A fixed cover is wanted for the low front corner of a driverless carrier, between its sliding bumper and its side; x runs forward and y outward from the vehicle's middle, z up from the floor. It stands on a steel plate at z = 34 with screw holes at (606, 245) and (590, 266), and fits against a curved band of 846 mm radius about x = -222 and, from y = 329 outward, under a body edge at z = 70. The bumper, whose end runs from (639, 231) at z = 49 to (598, 202) at z = 79, slides 13 mm back beneath its inner end, and a sheet-metal foot closes the side up to x = 550, in a plane turned 7° inward. It takes knocks from trolleys and shoes, and 400 are needed a year.

The shape curves in every direction and repeats 400 times a year, so it is moulded in ABS, as a shell about 3 mm thick, open below and behind.

Two bosses, 9 mm across at the foot, stand on the plate and take tapping screws from below. A 1.6 mm rib runs from each toward the front and carries a knock into the boss's foot instead of bending the shell.

The open ends follow the neighbours and the mould together. The cuts along the side and beside the bumper's tip lean by 3°, and the one over the bumper slopes at about 45° with its end, so the mould's halves can shut on each other there without rubbing. The passage leaves about 1 mm over the bumper. Against the band the gap opens upward with the draft, from 0.3 mm at the bottom. Toward the side, where the sloping top would run out in a feather edge, it ends in a land.

The part in FreeCAD (millimetres):

```python
"""Right bumper corner, as seen from ahead of the vehicle."""

import math
import FreeCAD as App
import Part
from FreeCAD import Vector


def tan(angle):
    return math.tan(math.radians(angle))


def polar(radius, angle):
    return radius * math.cos(math.radians(angle)), radius * math.sin(math.radians(angle))


HALF_LENGTH = 675
HALF_WIDTH = 350
GROUND_CLEARANCE = 25
SIDE_END = 488  # the flat sides end here
GAP = 1.5  # between covers
DRAFT = 1.5
SHUT_OFF = 3  # the lean of an open end, along which a mould's halves shut on each other
BASE_T = 6
BASE_TOP = GROUND_CLEARANCE + BASE_T
NOSE_X, NOSE_R, NOSE_WALL = 628, 850, 4
NOSE_AXIS = NOSE_X - NOSE_R
NOSE_BOTTOM = 70
WING_ANGLE = 7
BAND_OPENING = [(329, 0), (329, 164), (309, 206)]  # Y and Z, right half
BAND_R = NOSE_R - NOSE_WALL
SHELF_X = HALF_LENGTH
SHELF_FRONT_Z = 49
SHELF_SLOPE = 21
SHELF_TIP = (639, 231)
SHELF_HEEL = (598, 202)
SHELF_PLAY = 1.5
CORNER_SCREWS, CORNER_RIB_ANGLE = [(606, 245), (590, 266)], 35
CORNER_LAND_AT, CORNER_LAND_SLOPE = (283, 80), 10  # Y and Z: from here outward its top ends in a land against the band, not in a feather edge
SHOE_T = 3
SHOE_TOP = BASE_TOP + SHOE_T
FOOT_L = 61


def shelf_z(x):
    return SHELF_FRONT_Z + (SHELF_X - x) * tan(SHELF_SLOPE)


def beyond(point, normal):
    """A block that fills the side of a plane to which its normal points."""
    block = Part.makeBox(2000, 2000, 1000, Vector(-1000, -1000, 0))
    block.Placement = App.Placement(point, App.Rotation(Vector(0, 0, 1), normal))
    return block


def drafted(point, way, lean=DRAFT):
    """All beyond an upright cut that looks that way, and leans back from its foot."""
    return beyond(Vector(*point, GROUND_CLEARANCE), Vector(*way).normalize() + Vector(0, 0, tan(lean)))


def flared_block(x, y, length, width, height, lean):
    """A block on z = 0 whose four sides lean outward."""
    wires = []
    for z in (0, height):
        d = z * tan(lean)
        x1, x2, y1, y2 = x - d, x + length + d, y - d, y + width + d
        wires.append(Part.makePolygon([Vector(x1, y1, z), Vector(x2, y1, z), Vector(x2, y2, z), Vector(x1, y2, z), Vector(x1, y1, z)]))
    return Part.makeLoft(wires, True, True)


SHELF_JOINT = Vector(SHELF_HEEL[1] - SHELF_TIP[1], SHELF_TIP[0] - SHELF_HEEL[0], 0).normalize()  # looks from the shelf at the right corner


def corner_body():
    # height, then X of the front at the shelf, half way and at the wing
    rows = [(GROUND_CLEARANCE, 650, 612, 556), (40, 648, 610, 555), (52, 644, 605.5, 554), (64, 631, 596, 552.5), (74, 614, 585, 550.5), (82, 596, 576, 548)]
    wires = []
    for z, inner, middle, outer in rows:
        front = Part.Arc(Vector(inner, 210, z), Vector(middle, 280, z), Vector(outer, 344, z)).toShape()
        back = Part.makePolygon([Vector(outer, 344, z), Vector(520, 344, z), Vector(520, 180, z), Vector(inner, 180, z), Vector(inner, 210, z)])
        wires.append(Part.Wire([front] + back.Edges))
    return Part.makeLoft(wires, True, False, False, 8)


def corner_hollow():
    return corner_body().translated(Vector(-2.4, -1.4, -1.7))


def shelf_passage():
    """The room in which the shelf slides in under the right corner."""
    tip, heel = (Vector(0, y + SHELF_PLAY / 2, z + SHELF_PLAY / 2) for y, z in ((SHELF_TIP[1], SHELF_FRONT_Z), (SHELF_HEEL[1], shelf_z(SHELF_HEEL[0]))))
    outline = Part.makePolygon([Vector(0, 0, 0), Vector(0, tip.y + tip.z * tan(SHUT_OFF), 0), tip, heel, Vector(0, 0, heel.z), Vector(0, 0, 0)])
    return Part.Face(outline).extrude(Vector(HALF_LENGTH, 0, 0))


CORNER_WING = drafted((SIDE_END, HALF_WIDTH), polar(1, 90 - WING_ANGLE), SHUT_OFF)  # the right corner's end beside the foot


def make_right_bumper_corner():
    """A shell, open below and behind, on two bosses. A rib takes a knock from the front to the foot of each."""
    supports, holes = [], []
    for x, y in CORNER_SCREWS:
        spot = Vector(x, y, SHOE_TOP)
        rib = flared_block(0, -0.8, 40, 1.6, 50, 0.6)
        rib.Placement = App.Placement(spot, App.Rotation(Vector(0, 0, 1), CORNER_RIB_ANGLE))
        supports += [rib, Part.makeCone(4.5, 4.5 + 50 * tan(1), 50, spot)]
        holes.append(Part.makeCone(2.05, 2.05 - 50 * tan(0.6), 50, spot))
    inside = supports[0].multiFuse(supports[1:]).cut(holes)
    # the ribs and bosses stay where the hollow is not cut out
    corner = corner_body().cut(corner_hollow().cut(inside))

    joint = Vector(*SHELF_TIP, 0) + SHELF_JOINT * (GAP / 2)
    land = beyond(Vector(0, *CORNER_LAND_AT), Vector(0, tan(CORNER_LAND_SLOPE), 1))
    for cut in (drafted((joint.x, joint.y), -SHELF_JOINT), drafted((SIDE_END + GAP + FOOT_L + 0.5, 0), (-1, 0)), CORNER_WING, land):
        corner = corner.cut(cut)

    band = Part.makeCone(BAND_R + 0.3, BAND_R + 0.3 + 60 * tan(DRAFT), 60, Vector(NOSE_AXIS, 0, GROUND_CLEARANCE))
    corner = corner.cut(band)
    wing = flared_block(NOSE_X - 100, BAND_OPENING[0][0] - 1, 200, 30, 20, 2 * DRAFT)
    wing.translate(Vector(0, 0, NOSE_BOTTOM - 1))
    corner = corner.cut(wing)  # under the nose's wing
    corner = corner.cut(shelf_passage())
    return corner.removeSplitter()


result = make_right_bumper_corner()
Part.show(result)
```
